The control cabinet of a driverless forklift needs a rear wall, 40 a year, that also frames the latch side of its door. Measured from the outer corner between the back and the door side, and from the cabinet's underside, the neighbouring side wall begins 680 mm along, the door's edge lies 58 mm round the corner, flush with the outside, and its latch reaches in to 43 mm; the wall is 757 mm high. Two 120 mm fans, with M4 screws on a 105 mm square, blow in at 220 and 400 mm along and 520 mm up, and two M6 screws at 128 and 655 mm along and 737 mm up hold the roof's brackets.

One bend turns the wall into the door's frame as well. The sheet runs along the back to 678 mm, 2 mm short of the side wall, and folds round the corner for 55 mm, which leaves a 3 mm gap to the door. The latch hooks 12 mm behind that folded strip, and the fold stiffens the free edge that it pulls on.

I use 3 mm DC01, laser-cut and folded with an 8 mm inside radius. It is thick enough to weld to the floor with little warping.

The fans' grilles are cut straight into the sheet: six ring-shaped slots each, 3.5 mm wide, with two crossed 6 mm bars that hold the rings between them. The slots are so narrow because of fingertips: the blades turn only about 7 mm behind the face. Behind slots 7 mm wide ISO 13857 asks for 20 mm, and the grilles would be 13 mm short of that; behind slots of 4 mm at most, 2 mm is enough. The rings are only 3 mm wide, so the second bar halves their free length, and a push bends them far less. About half of the ring that the blades sweep stays open to the air. Around each grille are four 4.5 mm holes for the fan, and 6.6 mm holes near the top take the roof's screws.

The model, in CadQuery:

```python
"""Cabinet back, in the truck's coordinates: the outer corner at the door side is x = 865, y = -1380, the underside z = 700, and "along" runs toward +y."""

import cadquery as cq

CLEAR = {3: 3.4, 4: 4.5, 5: 5.5, 6: 6.6, 8: 9, 10: 11, 12: 13.5, 16: 17.5, 20: 22}  # ISO 273, medium
FRAME_X = 865
FRAME_Y = 1380
FRAME_Z1 = 680
FOOT_H = 20
SHEET_T = 3
SHEET_R = 8
SEAM_Y = 701
CABINET_Z0 = FRAME_Z1 + FOOT_H
CABINET_Z1 = 1457
ROOF_SCREWS = [(-y, CABINET_Z1 - 20) for y in (725, 1252)]
DOOR_X = (58, 807)
FAN_PITCH = 105
CABINET_FANS = [(-980, 1220), (-1160, 1220)]  # they blow in at the back, and the air leaves past the traction motor


def cabinet_wall():
    """The folded sheet: the back wall, with a flange at the door side."""
    flange_x = FRAME_X - (DOOR_X[0] - 3)
    inner_x, inner_y = FRAME_X - SHEET_T, -FRAME_Y + SHEET_T
    inner_corner = (inner_x, inner_y, (CABINET_Z0 + CABINET_Z1) / 2)
    return (
        cq.Workplane("XY", origin=(0, 0, CABINET_Z0))
        .polyline([
            (FRAME_X, -SEAM_Y - 1),
            (FRAME_X, -FRAME_Y),
            (flange_x, -FRAME_Y),
            (flange_x, inner_y),
            (inner_x, inner_y),
            (inner_x, -SEAM_Y - 1),
        ])
        .close()
        .extrude(CABINET_Z1 - CABINET_Z0)
        .edges(cq.selectors.NearestToPointSelector(inner_corner))
        .fillet(SHEET_R)
        .edges("|Z and >X and <Y")
        .fillet(SHEET_R + SHEET_T)
    )


def fan_grille():
    """Rings with two crossed bars, and the fan's screw holes."""
    grille = cq.Sketch()
    for diameter in range(116, 50, -13):
        grille = grille.circle(diameter / 2)
        grille = grille.circle((diameter - 7) / 2, mode="s")  # slots of 3.5: up to 4 keeps fingertips off the blades
    return (
        grille
        .rect(120, 6, mode="s")
        .rect(6, 120, mode="s")
        .rarray(FAN_PITCH, FAN_PITCH, 2, 2)
        .circle(CLEAR[4] / 2)
        .reset()
    )


wall_inside = (FRAME_X - SHEET_T, 0, 0)
screw_holes = (
    cq.Workplane("YZ", origin=wall_inside)
    .pushPoints(ROOF_SCREWS)
    .circle(CLEAR[6] / 2)
    .extrude(SHEET_T)
)
fan_openings = (
    cq.Workplane("YZ", origin=wall_inside)
    .pushPoints(CABINET_FANS)
    .placeSketch(fan_grille())
    .extrude(SHEET_T)
)

result = cabinet_wall().cut(screw_holes).cut(fan_openings)
```
